An all-metal rover tyre gets its springing from 48 equal spokes, one every 7.5°. Design that spoke. Datum: the wheel's axis and mid-plane.

- Outer end: lies inside steel bands of 197.5 mm inside radius, held by two 3.2 mm rivets, 35 mm to each side of the mid-plane.
- Inner end: held by a 3 mm cross pin at 72 mm radius, 3.75° round from the rivets. It enters from the rim through 4.3 mm wide radial slots, between side rings 44 mm apart.
- The tyre must sink at least 4 mm under 71 N.
- Life: 80,000 turns. 142 N on one tread plate must leave no set.
- No rubber or plastic; abrasive sand.
- 1,152 a year, with no money for press tools.

Large deflection over many turns calls for a thin, hard spring: 0.4 mm stainless 301 strip. It is laser-cut with the rolling direction along the spoke and formed over mandrels, which needs no die. The rivet holes are then drilled and reamed, because cracks would start there.

The flexing part is a bow of 70 mm inside radius through 80°. It is 43.6 mm wide, 0.4 mm less than the gap between the rings.

The foot widens to 80 mm to reach under both rivets, with 5 mm beyond each. Its ears run on round the 3 mm knee, which stiffens that tight bend, and blend into the strip with 5 mm radii.

The root is a hook of 1.6 mm inside radius. It wraps the pin with 0.2 mm of play and measures 4.0 mm outside, so it slides into the slot round nose first.

I estimate 5 to 6 mm of sink; life is to be tested.

The model, in CadQuery:

```python
"""Spoke. Under a quarter of the laden weight, 71 N, a tyre sinks 5 to 6 mm, and each turn works the foot as 320 MPa fully reversed at its blends and 330 at its reamed holes.
Three times that load, all on one plate, takes those two spots to yield, the bands to three quarters of it and the bow to half."""

import math
import cadquery as cq

WHEEL_R = 200
SPOKES = 48
PITCH = 360 / SPOKES
TREAD_T = 2
RIVET_Z = 35
RIVET_HOLE = 3.4
BAND_T = 0.5
BAND_R = WHEEL_R - TREAD_T - BAND_T
SPOKE_T, SPOKE_W, FOOT_W = 0.4, 43.6, 80
FOOT_FROM, FOOT_ARC = -3.5, 5.4  # degrees of rim, from the rivet
KNEE, BOW = (3, 47), (70, 80)  # inside radius and angle
FOOT_LAND, SPOKE_LAND = 3, 1  # flats between two bends
EAR_R = 5  # the foot's ears run on round the knee, which stiffens them, and blend into the strip with this radius
ROOT_R, HOOK_R, HOOK_LEG = 6, 1.6, 5  # hooked root
SLOT_AT = -PITCH / 2
PIN_CIRCLE = 144


def toward(angle):
    return cq.Vector(math.cos(math.radians(angle)), math.sin(math.radians(angle)))


def walk(at, heading, path, t):
    """Places and headings along a strip's middle. A path holds straights (a length) and bends (inside radius, angle; left is positive)."""
    stations = [(at, heading)]
    for step in path:
        at, heading = stations[-1]
        if isinstance(step, tuple):
            r, angle = math.copysign(step[0] + t / 2, step[1]), step[1]
            stations.append((at + (toward(heading + 90) - toward(heading + angle + 90)) * r, heading + angle))
        else:
            stations.append((at + toward(heading) * step, heading))
    return stations


def strip(at, heading, path, t):
    """The section of a bent strip."""

    def beside(station, side):
        p, h = station
        return p + toward(h + 90) * (side * t / 2)

    stations = walk(at, heading, path, t)
    legs = []  # start, middle of a bend, end
    for step, a, b in zip(path, stations, stations[1:]):
        middle = walk(*a, [(step[0], step[1] / 2)], t)[-1] if isinstance(step, tuple) else None
        legs.append((a, middle, b))
    back = [(b, middle, a) for a, middle, b in reversed(legs)]

    start = beside(stations[0], 1)
    section = cq.Workplane("XY").moveTo(start.x, start.y)
    for side, run in ((1, legs), (-1, back)):
        if side == -1:
            turn = beside(stations[-1], side)
            section = section.lineTo(turn.x, turn.y)
        for _, middle, end in run:
            p = beside(end, side)
            if middle:
                section = section.threePointArc(beside(middle, side), p)
            else:
                section = section.lineTo(p.x, p.y)
    return section.close()


def both(values):
    return [s * v for s in (-1, 1) for v in values]


FOOT_START, FOOT_HEADING = toward(FOOT_FROM) * (BAND_R - SPOKE_T / 2), 90 + FOOT_FROM
EAR_STEPS = 4  # of the spoke's path


def spoke_path():
    """Foot, knee and bow; then two straights, as long as they must be for the hook to lie round its pin."""
    outer = [(BAND_R - SPOKE_T, FOOT_ARC), FOOT_LAND, KNEE, SPOKE_LAND, BOW]
    inward = SLOT_AT + 180
    heading = walk(FOOT_START, FOOT_HEADING, outer, SPOKE_T)[-1][1]
    root = (ROOT_R, inward - heading)
    reached = walk(FOOT_START, FOOT_HEADING, [*outer, root], SPOKE_T)[-1][0]
    gap = toward(SLOT_AT) * (PIN_CIRCLE / 2) + toward(inward + 90) * (HOOK_R + SPOKE_T / 2) - reached
    a, b = toward(heading), toward(inward)
    return [*outer, gap.cross(b).z / a.cross(b).z, root, a.cross(gap).z / a.cross(b).z, (HOOK_R, -180), HOOK_LEG]


path = spoke_path()
ear_end, heading = walk(FOOT_START, FOOT_HEADING, path, SPOKE_T)[EAR_STEPS]

beside_strip = cq.Sketch().rect(WHEEL_R, FOOT_W).vertices().fillet(EAR_R).reset()
waste = (
    cq.Workplane(cq.Plane(ear_end, toward(heading), toward(heading - 90)))
    .placeSketch(*(beside_strip.moved(cq.Location((WHEEL_R / 2, z, 0))) for z in both([(SPOKE_W + FOOT_W) / 2])))
    .extrude(WHEEL_R, both=True)
)
rivet_holes = (
    cq.Workplane("YZ", origin=(BAND_R, 0, 0))
    .pushPoints([(0, z) for z in both([RIVET_Z])])
    .circle(RIVET_HOLE / 2)
    .extrude(-1)
)
spoke = (
    strip(FOOT_START, FOOT_HEADING, path, SPOKE_T)
    .extrude(FOOT_W / 2, both=True)
    .cut(waste)
    .cut(rivet_holes)
)

result = spoke
```
